This is the upper closure of a small hydraulic cylinder in a prosthetic knee. It guides the rod, keeps oil in and dirt out.

All depths are from the cylinder's top face.

- Cylinder: M29 × 1 thread, 8.5 mm deep, then a 27 mm bore to 21 mm. A 3.3 mm oil port is centred 19 mm down and must not be covered.
- Rod: 10 mm, with 42.6 mm of stroke.
- It must house a guide bush of 16 mm outside diameter and 9 mm length, a U-cup seal 10 × 15 × 4 and a press-in wiper 10 × 16 × 3.
- With the rod fully in, its eye stops 3.4 mm above the top face.
- Pressure: 113 bar. Oil from −15 to 90 °C.
- It must come out for seal changes.
- 3,000 a year.

Pressure pushes the gland outward with 11.3 MPa × 494 mm² = 5.6 kN. A 4.9 mm length of M29 × 1 thread shears at about 26 MPa, which 7075 carries easily. The outside is hard anodised.

Rod guide and seal must share one axis, so the spigot, thread, bush seat and seal seat are turned in one chucking. From the oil side come the 16 mm bush seat, then a 15 mm seal bore 4.5 mm long, then a 10.2 mm opening that clears the rod. The wiper's seat is turned from the other end.

Outside, a groove with a 24.6 mm root squeezes a 1.5 mm O-ring by a fifth against the 27 mm bore. The spigot ends 17 mm down, just above the oil port. The flange stands only 2 mm high, leaving 1.4 mm under the rod's eye. There is no height for a hexagon, so two 3 mm holes take a pin spanner.

CAD program (FreeCAD, mm):

```python
"""Gland."""

import math
import FreeCAD as App
import Part
from FreeCAD import Vector

DOWN = Vector(0, 0, -1)
SIDES = (-1, 1)
RUN = 0.04
DRILL_POINT = 140


def tan(degrees):
    return math.tan(math.radians(degrees))


def groove(d, root, z, width):
    return [(d, z - width / 2), (root, z - width / 2), (root, z + width / 2), (d, z + width / 2)]


ROD_D = 10
GLAND_BORE = 27
GLAND_SEAL_Z = -13.5
GLAND_LOW = -17
GUIDE_D, GUIDE_TOP, ROD_SEAL_D, ROD_SEAL_TOP, WIPER_D, WIPER_LOW = 16, -8, 15, -3.5, 16, -1.2
GLAND_OUTSIDE = [(26, GLAND_LOW), (GLAND_BORE - RUN, -16.2), *groove(GLAND_BORE - RUN, 24.6, GLAND_SEAL_Z, 2.1), (GLAND_BORE - RUN, -7), (27.8, -7), (29, -6.4),
                 (29, -1.5), (27.6, -1.5), (27.6, 0), (30.6, 0), (30.6, 1.5), (29.6, 2)]
GLAND_INSIDE = [(GUIDE_D + 0.8, GLAND_LOW), (GUIDE_D, GLAND_LOW + 0.4), (GUIDE_D, GUIDE_TOP), (ROD_SEAL_D, GUIDE_TOP), (ROD_SEAL_D, ROD_SEAL_TOP),
                (ROD_D + 0.2, ROD_SEAL_TOP), (ROD_D + 0.2, WIPER_LOW), (WIPER_D, WIPER_LOW), (WIPER_D, 1.7), (WIPER_D + 0.6, 2)]
GLAND_HOLES = [Vector(0, s * 11, 2) for s in SIDES]  # for a pin spanner


def drill(at, d, depth):
    r, point = d / 2, 1 / tan(DRILL_POINT / 2)
    hole = Part.makeCylinder(r, depth, at, DOWN)
    tip = Part.makeCone(r, 0, r * point, at + DOWN * depth, DOWN)
    return hole.fuse(tip)


def turn(outside, inside):
    points = [Vector(d / 2, 0, z) for d, z in outside + inside[::-1]]
    half = Part.Face(Part.makePolygon(points + points[:1]))
    return half.revolve(Vector(0, 0, 0), Vector(0, 0, 1), 360)


result = turn(GLAND_OUTSIDE, GLAND_INSIDE)
for at in GLAND_HOLES:
    result = result.cut(drill(at, 3, 3))
Part.show(result)
```
